The part is a ring on the front end of a motor's wound core. It holds six terminal pins that join the winding to a circuit board. Measure heights in mm from the core's front face, toward the board, and angles from one tooth.

The core has twelve teeth, 30° apart, each with a 1.1 hole at radius 8.9. An insulating coat 0.25 thick covers its face outside radius 9.6; inside that it is bare. The innermost turn of each coil lies 10.46 from the axis. A 16 mm aluminium shoulder passes through the ring, and an aluminium boss faces it at height 2.25, with a pocket to clear each pin.

The pins have 0.8 shanks, 1.1 long, with a knurl 1.0 across, under 1.3 collars that must start at height 2. They stand at radius 9.65, at 15° and every 60° on, but one is turned 4° further. Wire ends are wrapped and soldered on them. The winding runs at 92 °C, 120 °C in bursts. Yearly need: 3,000.

Soldering heat and a warm winding call for a glass-filled plastic, and six pin positions with locating pegs call for a mould: PBT-GF30 V0, injection moulded.

The ring is 2 high, which puts the collars at their height and leaves 0.25 to the boss. Its bore of 16.3 clears the shoulder by 0.15. The outside has twelve flats, 10.4 from the axis, one behind each coil's first turn, so the end turns have a straight wall to lie against.

It stands on a round foot, 19 across and 0.35 high, which rests on bare steel. The step above it clears the 0.25 coat by 0.1, so uneven coating can't tilt the pins. The mould parts on that step.

Three 1 mm pegs, 1.2 long, enter the core's holes and clock the pins to the teeth. Glue under the foot holds the ring on the core, as the pegs are 0.1 loose. The pin sockets are 0.79 across, close on the 0.8 shank, so that the 1.0 knurl bites into the wall and holds the pin. They are 1.3 deep, so the collar seats before the shank touches bottom.

The part in CadQuery (millimetres):

```python
"""Insulator. The ring that carries the terminal pins. Its foot stands on the core's front face at z = 0, and its pegs clock it to the teeth.

The board lies toward -z, and the first tooth stands at 15 degrees from +x.
"""

import math
import cadquery as cq

EDGE = 0.2  # room in each socket beyond the pin's shank
DRAFT = 0.6  # degrees, on the mouldings
BOLTS = 6
TEETH = 12
TOOTH_PITCH = 360 / TEETH
STACK_HOLE_D = 1.1  # one at the root of each tooth, for the stacking pins and the insulator's pegs
STACK_HOLE_AT = 8.9
CAP_AT = 10.4  # the insulator's flat under each coil
CAP_BORE = 16.3
CAP_H = 2
CAP_FOOT_D = 19  # stands on the bare core
CAP_FOOT_H = 0.35
CAP_PEGS = 3
CAP_PEG_D = STACK_HOLE_D - 0.1
CAP_PEG_H = 1.2
PIN_D = 0.8
PIN_GRIP = 0.01  # the socket is so much under the shank; the knurl, 0.2 larger, is left undrawn
PIN_DEPTH = 1.1
PIN_AT = 9.65
PIN_KEY = 4  # degrees by which one star pin stands aside, so that the board goes on in one way only
FINGER_ANGLES = [(k + 0.5) * 360 / BOLTS for k in range(BOLTS)]  # the middles of the boss's six pockets, where the pins stand
PIN_ANGLES = [angle + PIN_KEY * (k == 3) for k, angle in enumerate(FINGER_ANGLES)]
PEG_TAPER = 3


def polar(radius, degrees):
    return radius * math.cos(math.radians(degrees)), radius * math.sin(math.radians(degrees))


def pin_places():
    return [polar(PIN_AT, angle) for angle in PIN_ANGLES]


cap_corner = CAP_AT / math.cos(math.pi / TEETH)

body = (
    cq.Workplane("XY")
    .workplane(offset=-CAP_FOOT_H)
    .polyline([polar(cap_corner, k * TOOTH_PITCH) for k in range(TEETH)])
    .close()
    .extrude(CAP_FOOT_H - CAP_H, taper=DRAFT)
)
foot = cq.Workplane("XY").circle(CAP_FOOT_D / 2).extrude(-CAP_FOOT_H)
bore = cq.Workplane("XY").circle(CAP_BORE / 2).extrude(-CAP_H, taper=-DRAFT)
pegs = (
    cq.Workplane("XY")
    .polarArray(STACK_HOLE_AT, TOOTH_PITCH / 2, 360, CAP_PEGS)
    .circle(CAP_PEG_D / 2)
    .extrude(CAP_PEG_H, taper=PEG_TAPER)
)
sockets = (
    cq.Workplane("XY")
    .workplane(offset=-CAP_H)
    .pushPoints(pin_places())
    .circle((PIN_D - PIN_GRIP) / 2)
    .extrude(PIN_DEPTH + EDGE)
)

result = body.union(foot).cut(bore).union(pegs).cut(sockets)
```
